The top of a post has to support the middle of a robot's plastic cover, which is clamped down onto it from outside.

Requirements, with the datum at the centre of the supporting face:

- The post below is 6061 box tube, 40 × 30 outside with a 3 mm wall. Its end is cut parallel to the cover.
- On the face lies a rubber pad 100 across and 2 thick, then the 3 mm cover, then a clamping plate 6 thick.
- Four M5 × 20 screws come through these at ±28 by ±28. They reach 8.7 mm below the datum, and nobody can hold a nut inside.
- The cover weighs about 7 kg, and on a wall its weight acts sideways along the face.
- The post's frame is welded and then painted, and works outdoors.
- Two a year.

A flat seat is needed that welds to the post and takes screws without nuts. I turn a disc of 6061-T6 and drill and tap it.

Its diameter is 100, like the rubber pad's, so the pad is backed right to its edge and the cover isn't pressed over a smaller rim. It is 8 thick: the screws reach 8.7 mm down, so they fill the whole thread, 1.6 times their diameter.

The four M5 threads go right through at ±28, outside the post's 40 × 30 section. The screw tips come out beside the tube and don't meet the weld. The cover's 70 N is small beside the grip of four M5. The face is plain, because the post's slanted cut already sets the angle.

The part in CadQuery (millimetres):

```python
"""Post head. z = 0 is its underside, on the post; the supporting face, the brief's datum, is at z = 8."""

import cadquery as cq

PAD_D = 100
HEAD_T = 8

result = (
    cq.Workplane("XY")
    .circle(PAD_D / 2)
    .extrude(HEAD_T)
    .faces(">Z")
    .workplane(origin=(0, 0, HEAD_T))
    .rarray(2 * 28, 2 * 28, 2, 2)
    .hole(5)
)
```
